- Lower hub plate of a four-rotor aircraft; 50 a year, used outdoors. Datum: hub centre, x right as seen from the front, y aft.
- Four arms at 30, 150, 210 and 330 degrees lie on top. Their M3 clamp bolts are 48 and 78 mm out, 13.5 mm either side of each arm. Full thrust puts a couple of about 500 N on the two stations.
- Posts to the upper plate: M3 at (±18, ±78).
- Power board, 52 x 137 mm, 4 mm above the plate: M3 at (±19.5, -59) and (±19.5, 67). It needs air from below.
- Nose box underneath: M3 at (±46, -207), (±46, -137), (±46, -112), (±29, -112).
- Camera: M3 at (±27.5, -145) and (±27.5, -199). Nose load: 10 N near y = -200.
- Rear rail support: M3 at (±48, 90) and (±21, 99.5).
- Camera lead: 9 mm grommet hole at (0, -73).

Camera and battery both hang from this one plate, so I make hub, nose and tail a single piece, 320 mm long, with no joint where the nose bends. It is 2 mm 6061, laser-cut, since all features are flat outlines and holes.

A disc of 91 mm radius leaves about 10 mm of metal outside the outermost clamp bolts. The nose is 102 mm wide and flares into the disc. The nose load stresses the plate most near y = -60, where two 23 mm holes and two of the board's holes leave 90 mm of width, a section modulus of 60 mm³: 10 x 140 / 60 = 23 MPa.

Two windows of 36 x 44 mm under the board let cooling air through, with slots at the sides. The board's four standoffs are clinched in, so their 4.2 mm holes are drilled to size after cutting. Screw holes are 3.4 mm.

The part in build123d (millimetres):

```python
"""Lower plate."""

from build123d import *

ARM_ANGLES = (30, 150, 210, 330)
SHEET = 2
M3_FREE = 3.4
CLAMP_BOLT = 13.5
CLAMP_R = (48, 78)
LOWER_R = 91
NOSE_HALF, NOSE_END, NOSE_FLARE, TAIL_HALF, TAIL_END = 51, -214, (-102, 78, -46), 53, 106
POST_AT = (18, 78)
AIR_WINDOW, AIR_Y, SIDE_WINDOW, SIDE_X = (36, 44), 30, (44, 18), 57
LOWER_RELIEF = (40, 62, 23)
TAIL_WINDOW = (24, 26, 72)
NOSE_LEAD_Y = -73
GROMMET_HOLE = 9
BOARD_HOLES = [(x, y) for x in (-19.5, 19.5) for y in (-59, 67)]
STANDOFF_D = 4.2
STRAP_Y = 99.5
STRAP_SCREW_X = 21
BOX_SCREWS = [(s * x, y) for s in (1, -1) for x, y in ((46, -207), (46, -137), (46, -112), (29, -112))]
BRIDGE_SCREW = (48, 90)
GIMBAL_Y = -172
HANGER_POSTS = (27.5, 27)
CUT = Mode.SUBTRACT


def corners(x, y):
    return [(x, y), (-x, y), (-x, -y), (x, -y)]


def outline(points, radii=0, plane=Plane.XY):
    """A polygon with rounded corners: one radius for all, or one for each."""
    with BuildSketch() as sketch:
        with BuildLine():
            Polyline(*points, close=True)
        make_face()
        for point, radius in zip(points, radii if isinstance(radii, (list, tuple)) else [radii] * len(points)):
            if radius:
                fillet(sketch.vertices().sort_by_distance((*point, 0))[0], radius)
    face = sketch.face()
    return plane * (face if face.normal_at().Z > 0 else -face)


def holes(d, places):
    """Round holes in the sketch being drawn."""
    with Locations(*places):
        Circle(d / 2, mode=CUT)


def on_arms(*points):
    """Points given along and across an arm, on all four arms."""
    return [tuple(Vector(*point).rotate(Axis.Z, angle))[:2] for angle in ARM_ANGLES for point in points]


CLAMP_BOLTS = on_arms(*((r, s * CLAMP_BOLT) for r in CLAMP_R for s in (1, -1)))
HANGER_BOLTS = [(x, GIMBAL_Y + y) for x, y in corners(*HANGER_POSTS)]
BRIDGE_BOLTS = [(s * BRIDGE_SCREW[0], BRIDGE_SCREW[1]) for s in (1, -1)]
STRAP_BOLTS = [(s * STRAP_SCREW_X, STRAP_Y) for s in (1, -1)]

flare_from, flare_x, flare_y = NOSE_FLARE
nose = [(NOSE_HALF, NOSE_END), (NOSE_HALF, flare_from), (flare_x, flare_y)]
with BuildPart() as plate:
    with BuildSketch() as sketch:
        Circle(LOWER_R)
        add(outline(nose + [(-x, y) for x, y in reversed(nose)], (4, 20, 0, 0, 20, 4)))
        add(outline([(TAIL_HALF, 0), (TAIL_HALF, TAIL_END), (-TAIL_HALF, TAIL_END), (-TAIL_HALF, 0)], (0, 6, 6, 0)))
        holes(M3_FREE, CLAMP_BOLTS + corners(*POST_AT) + BOX_SCREWS + HANGER_BOLTS + BRIDGE_BOLTS + STRAP_BOLTS)
        holes(STANDOFF_D, BOARD_HOLES)
        holes(GROMMET_HOLE, [(0, NOSE_LEAD_Y)])
        with Locations((0, AIR_Y), (0, -AIR_Y)):  # cooling air for the power board
            RectangleRounded(*AIR_WINDOW, 8, mode=CUT)
        with Locations((SIDE_X, 0), (-SIDE_X, 0)):
            SlotOverall(*SIDE_WINDOW, mode=CUT)
        with Locations((0, TAIL_WINDOW[2])):
            RectangleRounded(*TAIL_WINDOW[:2], 6, mode=CUT)
        holes(LOWER_RELIEF[2], corners(*LOWER_RELIEF[:2]))
    extrude(amount=SHEET)

result = plate.part
```
